- A lever that passes blade-pitch movement between a push rod and a link on a helicopter's rotor shaft.
- It swings up to 30° each way about a fixed pivot, the datum. Up to 13° of that comes and goes once a turn, at 700 rpm.
- The pivot is a shoulder screw, 8 mm in diameter with a shoulder 10 mm long. A composite bush of 8 × 10 × 8 mm is to run on it.
- The push rod's ball is 22 mm to one side of the pivot and the link's ball 43 mm to the other, all in one line. The balls sit on opposite faces.
- Each ball is 12 mm wide and is clamped by an M6 × 20 screw.
- At the servos' peak the rod brings up to 3.1 kN and the link 1.6 kN.
- Outdoors; 120 a year.

The lever bends most at its pivot, where the bush also takes metal away: 1.6 kN × 43 mm = 69 N m. I make it 9.8 mm thick with an 8.5 mm radius round the 10 mm bush hole. Bending alone puts about 185 MPa on that section. The balls also twist the lever, as their centres lie 6 + 4.9 = 10.9 mm off its mid-plane: 3.1 kN × 10.9 mm = 34 N m at most, which the two 3.5 mm walls beside the bush take as about 110 MPa of shear. Together that comes to about 265 MPa, a little over half of the 500 MPa or so that 7075-T6 yields at, so a single peak doesn't bend the lever for good.

Fatigue is still open. The load changes once a turn, 42,000 times an hour, and smooth 7075-T6 endures only about 160 MPa each way for long. That would be 3.1 kN × 160 / 265 = 1.9 kN at the rod; for the press-fitted hole I allow half, about 0.9 kN each way. What the rod carries each turn isn't known, and must be measured in tethered flight before the lever is released. If it is more than 0.9 kN, the lever must be made to the same shape in quenched and tempered 42CrMo4, painted outside its holes.

The thickness also suits the screws. It leaves 0.2 mm of side play on the 10 mm shoulder, and the M6 × 20 screws reach 8 mm into it after passing the balls. Their holes are tapped in the lever, so no nuts are needed on the far side.

The ends have a 6.5 mm radius and straight flanks run between the eyes, which keeps the turning mass low. The outline is milled from plate, and the bush hole is reamed for a press fit.

The part in CadQuery (millimetres):

```python
"""Rocker."""

import math
import cadquery as cq

LEVER = 9.8
ROD_Y = 8
PIVOT_Y = 30
LINK_Y = 73

eyes = [(ROD_Y - PIVOT_Y, 6.5, 6), (0, 8.5, 10), (LINK_Y - PIVOT_Y, 6.5, 6)]


def flank(eye0, eye1):
    """The ends of the upper line that touches two neighbouring eyes."""
    (x0, r0, _), (x1, r1, _) = eye0, eye1
    s = (r0 - r1) / (x1 - x0)
    c = math.sqrt(1 - s * s)
    return (x0 + r0 * s, r0 * c), (x1 + r1 * s, r1 * c)


(ax, ay), (bx, by) = flank(eyes[0], eyes[1])
(cx, cy), (dx, dy) = flank(eyes[1], eyes[2])
rod, pivot, link = eyes

arm = (
    cq.Workplane("XY")
    .moveTo(ax, -ay)
    .lineTo(bx, -by)
    .threePointArc((pivot[0], -pivot[1]), (cx, -cy))
    .lineTo(dx, -dy)
    .threePointArc((link[0] + link[1], 0), (dx, dy))
    .lineTo(cx, cy)
    .threePointArc((pivot[0], pivot[1]), (bx, by))
    .lineTo(ax, ay)
    .threePointArc((rod[0] - rod[1], 0), (ax, -ay))
    .close()
    .extrude(LEVER)
)

for x, _, d in eyes:
    arm = arm.cut(cq.Workplane("XY").moveTo(x, 0).circle(d / 2).extrude(LEVER))

result = arm
```
